This is the upper right-hand member of a sifting trailer's frame, running its full 1,150 mm length. All distances are from its front end.

- Cross members 30 mm deep or less meet its inner face at 15, 226, 695 and 1,135.
- Legs stand under it at 15, 595 and 1,135, a wheel post at 1,025, and sieve lugs at 264 and 480.
- A 1.5 mm cap is welded into each end, flush, and closes it.
- The side sheet is riveted flat to its outer face, 15 mm below the top, every 100 mm from 25 to 1,125, with 4 mm blind rivets.
- The top sheet is held by M4 screws at 52 and 379, 18 mm in from the outer face. It comes off for cleaning.

A lift-out tray passes 31 mm inside the outer face, rests on top from 733 to 923 with 170 N, and has guides welded to the inner face at 717 and 977. The worst bending is 75 N m, up and down. Salt water gets everywhere. Twenty a year.

Everything here meets a straight member on flat faces, and most of it is welded on. Square tube in S235 suits that, sawn to 1,150 mm and drilled. The tray limits the width to 31 mm, so I take 30 × 30.

A 1.5 mm wall gives a section of about 1,460 mm³, and 75 N m puts 51 MPa in it. The twelve 4.2 mm rivet holes run along the middle of the outer wall, where up-and-down bending leaves almost no stress.

M4 would hold poorly in 1.5 mm of wall, and the top sheet comes off often. So the top wall gets two 6 mm holes for closed rivet nuts, set 3 mm inboard of the tube's middle. These do lie where bending stress is greatest: at each the section drops to about 1,270 mm³, so 75 N m there would put 59 MPa in it, and about 150 MPa at the hole's edge. S235 yields at 235 MPa. The rivet holes also let cavity wax in before sealed rivets close them. Outside, the rail is powder coated with the welded frame.

The part in CadQuery (millimetres):

```python
"""Right top rail. It stands on its front end at z = 0, with its outer face toward +x and its top toward +y.
In the constants, y counts from the trailer's hitch, 400 ahead of that end, and x from the trailer's middle."""

import cadquery as cq

RIVET_HOLE = 4.2
RIVET_NUT_HOLE = 6
TUBE = 30
TUBE_WALL = 1.5
TRAILER_X = 530
TRAILER_Y = (400, 1550)
INSIDE_X = TRAILER_X - TUBE
RAIL_RIVETS = [sum(TRAILER_Y) / 2 + 100 * (k - 5.5) for k in range(12)]
TOP_SCREW_X, TOP_SCREWS_Y = 512, (452, 779)


def square_tube(size, wall, length):
    """A length of square tube along z, from z = 0; rolled tube has round corners."""
    bore = cq.Workplane("XY").rect(size - 2 * wall, size - 2 * wall).extrude(length).edges("|Z").fillet(wall)
    return cq.Workplane("XY").rect(size, size).extrude(length).edges("|Z").fillet(2 * wall).cut(bore)


def frame_tube(length, rivets, wall=TUBE_WALL):
    """Frame tube along z, with rivet holes in its +x wall. Cavity wax goes in through these, and sealed rivets close them."""
    rivet_holes = (
        cq.Workplane("YZ", origin=(TUBE / 2, 0, 0))
        .pushPoints([(0, z) for z in rivets])
        .circle(RIVET_HOLE / 2)
        .extrude(-wall)
    )
    return square_tube(TUBE, wall, length).cut(rivet_holes)


top_screw_holes = (
    cq.Workplane("XZ", origin=(0, TUBE / 2, 0))
    .pushPoints([(TOP_SCREW_X - INSIDE_X - TUBE / 2, y - TRAILER_Y[0]) for y in TOP_SCREWS_Y])
    .circle(RIVET_NUT_HOLE / 2)
    .extrude(TUBE_WALL)
)

result = frame_tube(TRAILER_Y[1] - TRAILER_Y[0], [y - TRAILER_Y[0] for y in RAIL_RIVETS]).cut(top_screw_holes)
```
